This piece joins a rotator socket to the head of a hydraulic grab, and must come off when a crane builder fits another adapter.

Take the centre of the head's flat top as datum. The head is 228 mm wide there. It has an 88.4 mm centre hole, 20 mm deep, and four 17.5 mm holes on a 180 mm circle, at 45° to its sides.

The socket stands above, 110 mm in diameter. From its shoulder an 88 mm spigot reaches down 25 mm; it must pass through your piece and still centre in the head. The nuts' washers are 30 mm across.

The full load is 44 kN hanging from the socket, outdoors. We build 150 a year.

A flat disc does this job, so it is laser-cut from 15 mm S355, holes included, and needs no machining.

Thickness is squeezed from two sides. The spigot is 25 mm long, and 15 mm of plate leaves 10 mm of it to centre in the head. For strength, each bolt takes 11 kN at 35 mm outside the socket's weld. Over a quarter of that weld circle, 86 mm, this bends the plate to about 119 N/mm².

The outside is 228 mm, the head's own width, which leaves 9 mm beyond the washers. The centre hole is 88.4 mm, a free fit on the spigot before welding. The bolt holes repeat the head's 17.5 mm. Between washer and socket 20 mm stay free for the weld.

The part in CadQuery (millimetres):

```python
"""Adapter flange."""

import cadquery as cq

FIT_UP = 0.2  # gap between cut or machined pieces that are welded
M16_HOLE = 17.5
FLANGE_D = 228
FLANGE_T = 15
FLANGE_PCD = 180
SPIGOT_D = 88

result = (
    cq.Workplane("XY")
    .circle(FLANGE_D / 2)
    .circle(SPIGOT_D / 2 + FIT_UP)
    .extrude(FLANGE_T)
    .faces(">Z")
    .workplane(origin=(0, 0, FLANGE_T))
    .polarArray(FLANGE_PCD / 2, 45, 360, 4)
    .hole(M16_HOLE)
)
```
